We need the last gear and the axle of a robot vacuum's drive wheel, 400,000 a year, the same left and right.

Measure z outboard from the gearbox's inner face. Two sintered bushes, 6 mm bore, lie at z 2.2 to 8.2 and 18.4 to 24.4. The driving pinion has 12 teeth, module 0.6, 25° pressure angle, profile shift +0.15; it spans z 12.2 to 18.2, with its axis 13.2 mm from yours. The ratio is 2.67. The wheel hub slides on from outboard between z 24.8 and 31, must not slip round, and is held by a 2.6 x 8 mm thread-forming screw in the axle's end.

Torque is 0.12 N m in normal running at 78 rpm, and 0.36 N m at the motor's limit. The wheel carries 8 N, centred at z 27. The gearbox is closed and greased.

Gear and axle in one moulding save a joint that would have to carry the full torque. Acetal suits both the teeth and a journal running in bronze.

The ratio and centre distance call for 32 teeth, shifted -0.15. At 0.36 N m they carry 0.36/0.0096 = 37.5 N, so the face is 5.4 mm wide, nearly all the pinion offers.

The journals are 5.88 mm, for 0.12 mm of clearance. Shoulders beside the gear stand 0.2 mm off each bush and take thrust.

Two flats, 4.6 mm apart, drive the hub. Counted as a 4.6 mm round with the screw's 2.1 mm hole, that end sees 16T/πd³, about 20 MPa of shear at the peak, the highest in the shaft.

Thick acetal sinks, so a 3.2 mm bore hollows the shaft from the inner end, and a ring-shaped recess leaves a web of 2.6 mm under the teeth.

The model, in build123d:

```python
"""Axle gear. Output gear and wheel axle in one; two flats drive the hub."""

from math import acos, cos, degrees, hypot, radians, sin, tan
from build123d import *

RIB_DRAFT = 0.6
BIG, MID, SMALL, LONG = (2.9, 9.5, 5.5, 2.4), (2.6, 8, 4.9, 2.15), (2.2, 6.5, 4.2, 1.8), (2.2, 15, 4.2, 1.8)
PILOT = {BIG: 2.3, MID: 2.1, SMALL: 1.75, LONG: 1.75}
LAST_SPUR = (0.6, 32, -0.15)
PRESSURE_ANGLE, ROOT_FILLET = 25, 0.3                 # the fillet in modules
BACKLASH = 0.1
END_PLAY = 0.2
SHAFT_D = 6
SHAFT_FLATS = 4.6
BUSH = (6, 9, 6)
OUTPUT_Z, BUSH_Z, AXLE_END = (12.6, 18), (2.2, 18.4), 31


def polar(r, angle, about=(0, 0)):
    return about[0] + r * cos(radians(angle)), about[1] + r * sin(radians(angle))


def discs(d, *centres):
    with BuildSketch() as sketch, Locations(*(centres or [(0, 0)])):
        Circle(d / 2)
    return sketch.sketch


def outline(points, grow=0):
    """A polygon; a third number rounds that corner."""
    corners = [p[:2] for p in points]
    if sum(a[0] * b[1] - a[1] * b[0] for a, b in zip(corners, corners[1:] + corners[:1])) < 0:
        corners.reverse()
    with BuildSketch() as sketch:
        Polygon(*corners, align=None)
        for x, y, *r in points:
            if r and r[0]:
                fillet(sketch.vertices().sort_by_distance((x, y, 0))[0], r[0])
        if grow:
            offset(amount=grow, kind=Kind.INTERSECTION)
    return sketch.sketch


def edges_at(shape, z):
    """The edges that lie level at height z."""
    return shape.edges().filter_by(lambda edge: all(abs((edge @ t).Z - z) < 0.01 for t in (0, 0.5, 1)))


def prisms(sketches, z0, z1, lean=0, plane=Plane.XY, rounds=(0, 0)):
    """Each face of the sketches extruded from z0 to z1, narrowing by the draft angle lean on its way; rounds: the radii of its edges at z0 and z1."""
    solids = []
    for face in [f for s in (sketches if isinstance(sketches, list) else [sketches]) for f in s.faces()]:
        with BuildPart() as feature:
            extrude(face.moved(Pos(0, 0, z0)), z1 - z0, dir=(0, 0, 1))
            if lean:
                walls = [f for f in feature.faces() if abs(f.normal_at().Z) < 0.5]
                draft(walls, Plane((0, 0, z0), z_dir=(0, 0, z1 - z0)), lean)
            for z, r in zip((z0, z1), rounds):
                if r:
                    fillet(edges_at(feature, z), r)
        solids.append(feature.solid().moved(plane.location))
    return solids


def pad(*args, **options):
    add(prisms(*args, **options))


def pocket(*args, **options):
    add(prisms(*args, **options), mode=Mode.SUBTRACT)


def core_pins(d, places, floor, mouth):
    """Drafted pins, d across where a screw grips, 3 below the mouth."""
    return prisms(discs(d - 2 * (abs(mouth - floor) - 3) * tan(radians(RIB_DRAFT)), *places), floor, mouth, -RIB_DRAFT)


def cored(*args):
    add(core_pins(*args), mode=Mode.SUBTRACT)


def spun(points):
    """A profile of (radius, z) revolved about Z."""
    with BuildPart() as feature:
        revolve(Plane.XZ * outline(points), Axis.Z)
    return feature.part


def gear(module, teeth, shift):
    """Involute teeth with rounded roots, the first on +X."""
    pitch, angle = module * teeth / 2, radians(PRESSURE_ANGLE)
    base, root, tip = pitch * cos(angle), pitch + module * (shift - 1.25), pitch + module * (shift + 1)
    involute = lambda r: degrees(tan(acos(base / r)) - acos(base / r))
    thick = module * (radians(90) + 2 * shift * tan(angle)) - BACKLASH / 2
    half = lambda r: degrees(thick / 2 / pitch) + involute(pitch) - involute(max(r, base))
    start = max(base, root + module * (ROOT_FILLET + 0.05))
    with BuildSketch() as sketch:
        with BuildLine():
            for a in [360 * k / teeth for k in range(teeth)]:
                for way in (-1, 1):
                    foot, *flank = [polar(r, a + way * half(r)) for r in (root, start, (start + tip) / 2, tip)]
                    Line(foot, flank[0])
                    ThreePointArc(*flank)
                Line(polar(tip, a - half(tip)), polar(tip, a + half(tip)))
                Line(polar(root, a + half(root)), polar(root, a + 360 / teeth - half(root)))
        make_face()
        fillet([v for v in sketch.vertices() if hypot(v.X, v.Y) < root + 0.01], ROOT_FILLET * module)
    return sketch.sketch


def flatted(d, flats):
    with BuildSketch() as sketch:
        Circle(d / 2)
        Rectangle(d + 1, flats, mode=Mode.INTERSECT)
    return sketch.sketch


JOURNAL_R, JOURNAL_L, SHANK_R = SHAFT_D / 2 - 0.06, 5, SHAFT_D / 2 - 0.11   # the outer journal is straight for 5 from its shoulder, then tapers to the shank, from 1.2 inside the bush's end
AXLE_FLATS = BUSH_Z[1] + BUSH[2] + 0.4

with BuildPart() as part:
    pad(gear(*LAST_SPUR), *OUTPUT_Z)
    add(spun([(4.6, OUTPUT_Z[0] + 2.6), (7, OUTPUT_Z[0] + 2.6), (7.1, OUTPUT_Z[1] + 1), (4.5, OUTPUT_Z[1] + 1)]), mode=Mode.SUBTRACT)
    journal, thrust = JOURNAL_R, (BUSH_Z[0] + BUSH[2] + END_PLAY, BUSH_Z[1] - END_PLAY)
    add(spun([(0, BUSH_Z[0] + 0.3), (journal - 0.4, BUSH_Z[0] + 0.3), (journal, BUSH_Z[0] + 0.7), (journal, thrust[0]), (3.9, thrust[0]),
              (4, OUTPUT_Z[0] + 1), (3.9, thrust[1]), (journal, thrust[1]), (journal, thrust[1] + JOURNAL_L), (SHANK_R, AXLE_FLATS), (0, AXLE_FLATS)]))
    pad(flatted(2 * SHANK_R, SHAFT_FLATS), AXLE_FLATS, AXLE_END, RIB_DRAFT)
    pocket(discs(3.2), BUSH_Z[0], AXLE_END - 9.5, RIB_DRAFT)
    cored(PILOT[MID], [(0, 0)], AXLE_END - 8, AXLE_END)

result = part.part
```
